Visitors see the back of a robot's screen head when it turns away. This cover closes it behind the screen's frame; 200 are needed a year.

Datum: the tilt axis at the head's middle; x across, y up the screen, z out of the glass.

- Frame: its rear face lies at z = 26, 376 x 260 mm, centred at y = 73, corners 30 mm. It is nylon, with M3 inserts at x = ±155, y = -44 and 188.
- Inside: brackets within 62 mm of the middle reach back to z = -18 near the axis; a main board at y = 73 to 175 reaches z = 18; its leads reach z = 10, and z = -10 up to y = 90.
- A neck 105 mm across enters from below and behind, with a ball about the tilt axis. The head tilts 17° down and 32° up around it.
- Display and board give off 16 W.
- Black to match the frame, no visible screw heads from the side, room temperature, frequent wiping.

This is a shallow bowl with a good surface, screw bosses and many openings, all facing one way. That suits injection moulding in ABS, in an aluminium tool for 200 a year, then paint. The tool parts at the rim.

The wall is 2.5 mm at the rim and on the flat of the hump. Between them it varies, from about 1.9 mm on the slope of the upper corners to about 3.5 mm under the hump beside the neck's slot; ABS can be moulded at both. The bowl starts at 374 x 258 mm, 1 mm inside the frame all round, and narrows to a hump 53 mm behind the frame, where brackets and axle need the depth. Screw wells, vents and the neck's slot widen towards the back, so they leave the tool freely.

Four screws sit at the bottom of deep wells, on 3 mm seats. Their holes are slots of 3.6 x 4.6 mm that point at the shell's middle: they keep it centred while ABS and nylon grow differently.

A slot 109 mm wide runs out through the lower edge and clears the neck by 2 mm on each side. Thirteen vents, 3 x 30 mm, let the heat out behind the main board.

The model, in build123d:

```python
"""Head shell."""

import functools
import math
from build123d import *

HEAD_Y = 73
HEAD_SPLIT = 26
HEAD_WALL = 2.5
HEAD_BACK = [(HEAD_SPLIT, 374, 258, 73, 29), (17, 373, 257, 73, 30), (6, 364, 248, 72, 36), (-6, 320, 208, 62, 44), (-17, 262, 164, 46, 48), (-27, 196, 118, 28, 44)]
NECK_D = 105
PLATE_BOSSES, SHELL_BOSSES = ([(x, y) for x in (-half, half) for y in (-44, 188)] for half in (120, 155))
HEAD_SLOT_W, HEAD_SLOT_L, HEAD_WELL_D, HEAD_SEAT_T = 3.6, 4.6, 7.2, 3  # the shell's slots point at its middle: they centre it, and take up 1.6 between it and the bezel, corner to corner
UNDER_Z = (Align.CENTER, Align.CENTER, Align.MAX)


def blend(rows, steps=2):
    """Sections on a cubic B-spline along the rows, from the first to the last."""
    rows = [[2 * a - b for a, b in zip(rows[0], rows[1])], *rows, [2 * a - b for a, b in zip(rows[-1], rows[-2])]]
    spots = [(k, i / steps) for k in range(len(rows) - 3) for i in range(steps)] + [(len(rows) - 4, 1)]
    return [[((1 - t) ** 3 * a + (3 * t**3 - 6 * t * t + 4) * b + (1 + 3 * t + 3 * t * t - 3 * t**3) * c + t**3 * d) / 6 for a, b, c, d in zip(*rows[k:k + 4])] for k, t in spots]


def rounded(w, h, r, x=0, y=0):
    """A rounded rectangle, slot or circle."""
    with BuildSketch() as outline:
        with Locations((x, y)):
            if 2 * r < min(w, h):
                RectangleRounded(w, h, r)
            elif w == h:
                Circle(w / 2)
            else:
                SlotOverall(max(w, h), min(w, h), rotation=90 * (h > w))
    return outline.sketch


DOWN = (0, 0, -1)


def head_back(under):
    """The back of the head as a solid, so far under its skin."""
    with BuildPart() as back:
        for z, w, h, y, r in blend(HEAD_BACK):
            with BuildSketch(Plane.XY.offset(z + under * (HEAD_SPLIT - z) / (HEAD_SPLIT - HEAD_BACK[-1][0]))):
                add(rounded(w - 2 * under, h - 2 * under, r - under, 0, y))
        loft()
    return back.part


@functools.cache
def head_room():
    with BuildPart() as room:
        add(head_back(HEAD_WALL))
        with Locations(*((x, y, HEAD_SPLIT) for x, y in SHELL_BOSSES)):
            Cone(HEAD_WELL_D / 2 + 2.8, HEAD_WELL_D / 2 + 2.1, 40, align=UNDER_Z, mode=Mode.SUBTRACT)
    return room.part


@functools.cache
def head_openings():
    """Screw wells, vents, and the slot that the neck swings in; all widen towards the back."""
    with BuildPart() as openings:
        with Locations(*((x, y, HEAD_SPLIT - HEAD_SEAT_T) for x, y in SHELL_BOSSES)):
            Cone(HEAD_WELL_D / 2 + 0.7, HEAD_WELL_D / 2, 40, align=UNDER_Z)
        with BuildSketch(Plane.XY.offset(HEAD_SPLIT)):
            for x, y in SHELL_BOSSES:
                with Locations((x, y)):
                    SlotOverall(HEAD_SLOT_L, HEAD_SLOT_W, rotation=math.degrees(math.atan2(y - HEAD_Y, x)))
        extrude(amount=-HEAD_SEAT_T)
        for outlines, z, deep in ((rounded(NECK_D + 4, 202, NECK_D, 0, -49), HEAD_SPLIT, 60), ([rounded(3, 30, 3, 8 * k, 122) for k in range(-6, 7)], -2, 30)):
            with BuildSketch(Plane.XY.offset(z)):
                add(outlines)
            extrude(amount=deep, dir=DOWN, taper=-1)
    return openings.part


with BuildPart() as shell:
    add(head_back(0))
    add(head_room(), mode=Mode.SUBTRACT)
    add(head_openings(), mode=Mode.SUBTRACT)

result = shell.part
```
